- Holds a small shock absorber that catches a sliding carriage.
- Datum: the shock absorber's axis. It has an M8 x 1 thread along its body, is adjusted by screwing, and is locked by a nut 13 mm across flats.
- Mounted on a flat link that runs parallel to the axis. The link's underside is 3.1 mm below the axis, its front edge 12.5 mm behind it and its rear side 21.1 mm behind.
- The link is 5 mm thick, with two M3 threads open downward, 7 mm apart along the axis and 16.8 mm behind it.
- Load along the axis: a 33 N drive over 20 mm brings at most 0.66 J, stopped in 3 mm. That is 220 N on average.
- 300 a year.

The blow lands 16.8 mm to the side of the screws. If they alone resisted the twist, each would take 220 x 16.8 / 7 = 530 N sideways. So the block has a step: its foot goes under the link, and the face above the foot stands against the link's front edge and backs the screws.

The foot is 5.4 mm thick and 14 mm long. At the step it bends under 220 N x 12.5 mm, which gives about 16 MPa. Its middle also lies 5.8 mm below the axis, so it is twisted by 1.3 N m, for about 12 MPa. Both are low for 6061 aluminium.

The M8 x 1 thread runs through the full 14 mm, so the shock absorber can be screwed in or out without losing its hold. The block is 17 mm high, with 4.5 mm of wall above and below the thread, and its end faces give the 13 mm nut a flat seat. It is milled from flat bar.

CAD program (FreeCAD, mm):

```python
"""Damper block. The origin is on the damper's axis, y runs to the rear and z up, square to the link's underside; the foot is screwed under the link."""

import FreeCAD as App
import Part
from FreeCAD import Vector

CLEARANCE = {3: 3.4, 4: 4.5, 5: 5.5, 6: 6.6}
BAR_U = 168
BAR_W = 30
BAR_LOW = BAR_U - BAR_W / 2
YOKE_PLAY = 0.1
LINK_T = 5
LINK_BACK = 3.9
LINK_FRONT = 12.5
LINK_TOP, LINK_N = BAR_LOW - YOKE_PLAY, (LINK_BACK + LINK_FRONT) / 2
DAMPER_U = 151
DAMPER_N = 25
BLOCK_T = 14
BLOCK_HALF = 8.5
BLOCK_SCREWS = (3.5, 10.5)
RIGHT, UP = Vector(1, 0, 0), Vector(0, 0, 1)


def block(x, y, z):
    """A box between two limits on each axis."""
    return Part.makeBox(abs(x[1] - x[0]), abs(y[1] - y[0]), abs(z[1] - z[0]), Vector(min(x), min(y), min(z)))


back, seat_z = DAMPER_N - LINK_BACK, LINK_TOP - LINK_T - DAMPER_U
part = block((0, BLOCK_T), (-BLOCK_HALF, back), (-BLOCK_HALF, BLOCK_HALF))
part = part.cut(block((0, BLOCK_T), (DAMPER_N - LINK_FRONT, back), (seat_z, BLOCK_HALF)))
for x in BLOCK_SCREWS:
    part = part.cut(Part.makeCylinder(CLEARANCE[3] / 2, BLOCK_HALF + seat_z, Vector(x, DAMPER_N - LINK_N, -BLOCK_HALF), UP))
part = part.cut(Part.makeCylinder(8 / 2, BLOCK_T, Vector(0, 0, 0), RIGHT))

result = part.removeSplitter()
Part.show(result)
```
